An optical distance switch in each corner of a mobile robot warns of stairs. This part holds the switch on the chassis plate. Datum: the plate's top face, z = 0, with x pointing outward from the corner.

- The floor lies at z = -76. The switch must see it 75 mm (± 5) outward of x = 0.
- The plate is 6 mm thick. It has a window 16 mm wide that begins at x = 1 and is open to the plate's edge.
- Two M4 threads in the plate, at x = 0 and y = ± 24.
- Switch: M20 body 28 mm long, front flange 25 mm in diameter and 3 mm thick, ring nut 27 mm in diameter. Range 30 to 150 mm, mass 18 g.
- Nothing of the switch may touch the plate.

600 a year, in peroxide fog.

With the switch's seat 13 mm above the plate, the floor is 89 mm below it, and 75 mm outward means a tilt of 40°. The line of sight is 116 mm long, within range, and passes the plate between x = 11 and 16, inside the window.

A slanted seat with a pocket from below would need tilted set-ups on a mill. Printed in ABS, the angle costs nothing, and the load is only the switch's own weight.

The body is a wedge cut from a 36 × 36 × 31 mm block. The flange sinks into a 26.5 mm pocket and stays almost 3 mm clear of the plate. The nut pulls on the sloping top, across a 4 mm wall with a 20.5 mm hole. A foot 60 mm long and 3 mm thick carries the two 4.5 mm screw holes, outside the wedge, where a key reaches them from above.

CAD program (FreeCAD, mm):

```python
"""Drop holder. The sensor's flange is sunk into the block, and its nut lies on the sloping top."""

import math

import FreeCAD as App
import Part
from FreeCAD import Vector

SONAR_HOLE = 20.5
DROP_TILT = 40
DROP_SEAT_Z = 13
DROP_HOLDER = (36, 36, 31)
DROP_FOOT = (60, 14, 3)
DROP_SCREWS = 48
HOLDER_WALL = 4
CLEAR = {3: 3.4, 4: 4.5, 5: 5.5, 6: 6.6, 8: 9}  # clearance hole for each metric thread
SIDES = (-1, 1)


def pierce(sketch, *sets):
    """Round holes in the sketch: each set is a diameter and its places."""
    for d, places in sets:
        holes = [Part.Face(Part.Wire(Part.Circle(Vector(*at), Vector(0, 0, 1), d / 2).toShape()))
                 for at in places]
        sketch = sketch.cut(holes)
    return sketch


tilt = math.radians(DROP_TILT)
DROP_SEAT = Vector(0, 0, DROP_SEAT_Z)
down = Vector(math.sin(tilt), 0, -math.cos(tilt))  # the sensor's axis, from the seat into the block

# The block, with its sloping top a wall's thickness above the seat
length, width, height = DROP_HOLDER
slope = math.tan(tilt)
top_z = DROP_SEAT_Z + HOLDER_WALL / math.cos(tilt)  # height of the slope at x = 0
profile = Part.makePolygon([
    Vector(-length / 2, -width / 2, 0),
    Vector(length / 2, -width / 2, 0),
    Vector(length / 2, -width / 2, height),
    Vector((height - top_z) / slope, -width / 2, height),
    Vector(-length / 2, -width / 2, top_z - slope * length / 2),
    Vector(-length / 2, -width / 2, 0),
])
holder = Part.Face(profile).extrude(Vector(0, width, 0))

# The foot, a slot along y with a screw hole at each end
r = DROP_FOOT[1] / 2
end = DROP_FOOT[0] / 2
slot = Part.Wire([
    Part.LineSegment(Vector(r, r - end, 0), Vector(r, end - r, 0)).toShape(),
    Part.Arc(Vector(r, end - r, 0), Vector(0, end, 0), Vector(-r, end - r, 0)).toShape(),
    Part.LineSegment(Vector(-r, end - r, 0), Vector(-r, r - end, 0)).toShape(),
    Part.Arc(Vector(-r, r - end, 0), Vector(0, -end, 0), Vector(r, r - end, 0)).toShape(),
])
foot = pierce(Part.Face(slot), (CLEAR[4], [(0, side * DROP_SCREWS / 2, 0) for side in SIDES]))
holder = holder.fuse(foot.extrude(Vector(0, 0, DROP_FOOT[2]))).removeSplitter()

# Room for the flange below the seat, and the sensor's hole through the wall above it
holder = holder.cut(Part.makeCylinder(SONAR_HOLE / 2 + 3, 2 * DROP_HOLDER[0], DROP_SEAT, down))
holder = holder.cut(Part.makeCylinder(SONAR_HOLE / 2, 2 * HOLDER_WALL, DROP_SEAT, -down))

result = holder.removeSplitter()
Part.show(result)
```
